- Closes the opening in front of a distance sensor in a robot's base, so that dust stays out and nobody sees the sensor.
- The sensor works with infrared light and looks out over 70 × 60°.
- Datum: centre of the floor of the bezel's recess, z outward.
- The floor measures 33 × 22 mm with 4.5 mm corners. The recess widens evenly to 38.8 × 27.8 mm at its front, z = 5.
- A hole of 18 × 12 mm in the middle of the floor takes the sensor's nose, which ends at z = −0.3.
- No load but a wipe with a cloth; dry halls.
- 200 a year.

Black to people and clear to the sensor: that calls for a dyed sheet that passes infrared. Acrylic is sold that way, and a laser cuts it to shape without a tool.

The pane is a flat plate of 32.4 × 21.4 × 1 mm with 4.2 mm corners. It drops on to the recess's floor with 0.3 mm of play all round. The floor's rim round the sensor hole gives it a bonding land of 7.2 mm at the ends and 4.7 mm along the sides, so it needs no holes or clips.

Its front lies at z = 1, which is 4 mm behind the bezel's front edge. Things that brush along the base touch the bezel first. The sensor's nose stays 0.3 mm behind the pane and doesn't press on it.

The part in CadQuery (millimetres):

```python
"""Sensor window. Black to the eye, and clear to the sensor's infrared.

Here z = 0 is the bezel's front edge, so the floor of its recess, the brief's datum, lies at z = -5.
"""

import cadquery as cq

WINDOW_W = 42
WINDOW_H = 31
WINDOW_R = 9


def window(grow, low, high):
    return (
        cq.Workplane("XY", origin=(0, 0, low))
        .rect(WINDOW_W + 2 * grow, WINDOW_H + 2 * grow)
        .extrude(high - low)
        .edges("|Z")
        .fillet(WINDOW_R + grow)
    )


pane = window(-4.8, -5, -4)

result = pane
```
